In a three-axis camera gimbal this link hangs from the yaw drive and carries the roll drive behind the camera. From the point where roll and pitch axes cross (y rearward, z up), the yaw axis stands at y = 11, where a 20.6 mm rotor hub presents its face at z = 36.7, under a fixed drum that ends at z = 44 and has a stop groove out to radius 11.85 mm for ±150°; the roll drive's fixed hub, 20.6 × 3 mm, seats at y = 47.5 facing forward, each hub with three M1.6 screws on an 8 mm radius. The camera's corners rise to z = 28, and the fork's drum ends at y = 40.7, with a 36° stop lug at radii 10.55 to 11.55 mm below the axis that swings ±35°. Two lead bundles of 1.3 mm must pass on through the roll axis and one must end at its drive; fork and camera weigh 0.1 kg, manoeuvres reach 3 g, and 100 links a year are needed.

Leads have to run inside from one drive to the other, so the link is a hollow bent beam with a drum at each end. Nylon powder printing forms the closed duct in one piece, in PA12.

The beam is 11 × 11 mm on its level and upright runs and 8.5 mm deep on the slant between them, with 1.5 mm walls. They are thinner where the leads' ways enter from the drums: at the rear drum the back wall is 0.7 mm over a patch of 7 × 3 mm and the front wall 1.2 mm, and at the upper drum the underside is 1.2 mm. At 3 g, 0.1 kg on a lever of 45 mm gives 130 N·mm, which is about 0.8 MPa in the full section and 1.2 MPa in the slant. The walls therefore follow from the process and the leads. Large 14 mm radii at the bends keep the leads' path smooth.

Both drums are 25.5 mm in diameter, with 20.8 mm pilots for the hubs. Behind each hub is a room for screw heads and leads, with a recess for a 23 mm cap, so the leads can be laid after the screws are in. The upper drum ends at z = 31.2, 3 mm above the camera's highest corner.

A 36° lug on the upper drum limits yaw, and a groove in the rear drum limits roll. A second groove there lets the drive's own lead lie beside its hub as it slides in.

The part in CadQuery (millimetres):

```python
"""Yaw arm."""

import math
import cadquery as cq

RAIL_Z = 175
FLOOR_DROP = 15.5
FLOOR_Z = RAIL_Z - FLOOR_DROP
DAMPER_GAP = 9
DAMPER_PLATE_T = 1.9
BOX_TOP = FLOOR_Z - 2 * DAMPER_PLATE_T - DAMPER_GAP
BASE_BOX_H = 10.5
LID_H = 8
SHELL = 1.5
BOX_Z = BOX_TOP - LID_H - BASE_BOX_H
CAMERA_Z = 76.5
CAMERA_AHEAD = 11  # of the yaw axis, which so passes through the centre of mass of all that it turns
ROLL_RANGE = (-35, 35)
YAW_FACE = BOX_Z - SHELL - CAMERA_Z
ROLL_FACE = 47.5
YAW_ARM_W = 11
YAW_ARM_BACK, YAW_ARM_BELLY = [(33, 43), (53, 22)], [(42, 21), (32, 32)]  # y, z
DRUM_D = 25.5
SEAM = (6.2, 6.8)
DRUM_ROOM_D = 21.4
CAP_D = 23
CAP_T = 1
HUB_FLANGE_D = 20.6
HUB_FLANGE_T = 3
HUB_PILOT_D = 20.8
ROTOR_FACE = 13.5
CIRCLIP_ROOM_D = 10.6
JOINT_SCREW_R = 8
JOINT_SCREW_ANGLES = (60, 180, 300)
JOINT_HOLE = 1.9
LEAD_HOLE = 7
ROLL_BACK = -7
ROTOR_FRONT = 19
LUG_RADII, LUG_HALF, LUG_Z, GROOVE_R, OVERRUN = (10.55, 11.55), 18, 3, 11.85, 3
ROLL_LUG = 180
YAW_LUG = 0
LEAD_GROOVE_HALF = 10  # degrees, inside the roll drum


def polar(radius, angle):
    return radius * math.cos(math.radians(angle)), radius * math.sin(math.radians(angle))


def turn(points, plane):
    """Revolves a profile of (radius, z) about the plane's normal."""
    profile = cq.Workplane(cq.Plane(plane.origin, plane.xDir, plane.yDir * -1))
    return profile.polyline(points).close().revolve(360, (0, 0, 0), (0, 1, 0))


def posts(d, z0, z1, plane, at=((0, 0),)):
    return cq.Workplane(plane).workplane(offset=z0).pushPoints(at).circle(d / 2).extrude(z1 - z0)


def pads(size, z0, z1, plane, at=((0, 0),)):
    return cq.Workplane(plane).workplane(offset=z0).pushPoints(at).rect(*size).extrude(z1 - z0)


def sector(r0, r1, a0, a1, z0, z1, plane):
    middle = (a0 + a1) / 2
    return (
        cq.Workplane(plane)
        .workplane(offset=z0)
        .moveTo(*polar(r0, a0))
        .lineTo(*polar(r1, a0))
        .threePointArc(polar(r1, middle), polar(r1, a1))
        .lineTo(*polar(r0, a1))
        .threePointArc(polar(r0, middle), polar(r0, a0))
        .close()
        .extrude(z1 - z0)
    )


JOINT_HOLES = [polar(JOINT_SCREW_R, a) for a in JOINT_SCREW_ANGLES]
YAW_JOINT = cq.Plane((0, CAMERA_AHEAD, YAW_FACE), (0, 1, 0), (0, 0, -1))
ROLL_JOINT = cq.Plane((0, ROLL_FACE, 0), (0, 0, 1), (0, -1, 0))
HUB_R = HUB_FLANGE_D / 2


def drum(joint, z0, z1):
    r = DRUM_D / 2
    return turn([(0, z0), (r - 0.4, z0), (r, z0 + 0.4), (r, z1 - 0.4), (r - 0.4, z1), (0, z1)], joint)


def capped_room(joint, floor, face):
    """The room for screw heads and leads, closed by a cap that lies flush in the face."""
    room = posts(DRUM_ROOM_D, min(floor, face), max(floor, face), joint)
    return room.union(posts(CAP_D, face - CAP_T, face + CAP_T, joint))


def stator_seat(joint, lug, travel):
    """Pilot and screw holes for a stator hub, and the groove in which the rotor side's stop lug runs."""
    pilot = HUB_PILOT_D / 2
    reach = LUG_HALF + OVERRUN
    return (
        turn([(0, 0), (pilot, 0), (pilot, HUB_FLANGE_T - 0.5), (DRUM_ROOM_D / 2, HUB_FLANGE_T), (DRUM_ROOM_D / 2, SEAM[0]), (0, SEAM[0])], joint)
        .union(posts(CIRCLIP_ROOM_D, -SHELL, 0, joint))
        .union(posts(JOINT_HOLE, -SHELL, 0, joint, JOINT_HOLES))
        .union(sector(LUG_RADII[0] - 1, GROOVE_R, lug - travel[1] - reach, lug - travel[0] + reach, LUG_Z - 0.4, SEAM[0], joint))
    )


def lead_groove(joint):
    """From the drum's rim to its lead window: the drive's lead lies in it while the stator hub's flange slides past."""
    return sector(HUB_R, GROOVE_R, -LEAD_GROOVE_HALF, LEAD_GROOVE_HALF, HUB_FLANGE_T, SEAM[0], joint)


def rotor_seat(joint):
    """Pilot, screw holes and the leads' way for a rotor hub."""
    pilot = HUB_PILOT_D / 2
    return (
        turn([(0, SEAM[1]), (pilot + 0.3, SEAM[1]), (pilot, SEAM[1] + 0.5), (pilot, ROTOR_FACE), (0, ROTOR_FACE)], joint)
        .union(posts(LEAD_HOLE, ROTOR_FACE, ROTOR_FACE + SHELL, joint))
        .union(posts(JOINT_HOLE, ROTOR_FACE, ROTOR_FACE + SHELL, joint, JOINT_HOLES))
    )


def stop_lug(joint, lug):
    return sector(*LUG_RADII, lug - LUG_HALF, lug + LUG_HALF, LUG_Z, SEAM[1] + 0.5, joint)


def yaw_arm_side(inset):
    (top_y, top_z), (back_y, _) = YAW_ARM_BACK
    (front_y, _), (_, belly_z) = YAW_ARM_BELLY
    points = [(CAMERA_AHEAD, top_z), *YAW_ARM_BACK, (back_y, 0), (front_y, 0), *YAW_ARM_BELLY, (CAMERA_AHEAD, belly_z)]
    side = cq.Wire.makePolygon([cq.Vector(0, y, z) for y, z in points], close=True)
    side = side.fillet2D(14, [v for v in side.Vertices() if v.Y > CAMERA_AHEAD + 1 and v.Z > 1])
    if inset:
        side = side.offset2D(-inset, "intersection")[0]
    return cq.Workplane("YZ").newObject([side]).toPending()


# ways for the leads, from both drums into the hollow arm
way, at = (DRUM_D / 4, YAW_ARM_W - 2 * SHELL - 1), [(DRUM_D / 2, 0)]

result = (
    yaw_arm_side(0)
    .extrude(YAW_ARM_W / 2, both=True)
    .faces("|X")
    .edges()
    .chamfer(0.8)
    .cut(yaw_arm_side(SHELL).extrude(YAW_ARM_W / 2 - SHELL, both=True))
    .union(drum(YAW_JOINT, SEAM[1], ROTOR_FRONT))
    .union(drum(ROLL_JOINT, ROLL_BACK, SEAM[0]))
    .cut(rotor_seat(YAW_JOINT))
    .union(stop_lug(YAW_JOINT, YAW_LUG))
    .cut(capped_room(YAW_JOINT, ROTOR_FACE + SHELL, ROTOR_FRONT))
    .cut(stator_seat(ROLL_JOINT, ROLL_LUG, ROLL_RANGE))
    .cut(capped_room(ROLL_JOINT, -SHELL, ROLL_BACK))
    .cut(pads(way, ROTOR_FACE + SHELL - 0.8, ROTOR_FRONT - CAP_T - 1, YAW_JOINT, at))
    .cut(pads(way, ROLL_BACK + CAP_T + 1.2, -SHELL, ROLL_JOINT, at))
    .cut(pads((DRUM_D / 4, 4), HUB_FLANGE_T - 1, HUB_FLANGE_T + 1.3, ROLL_JOINT, at))
    .cut(lead_groove(ROLL_JOINT))
)
```
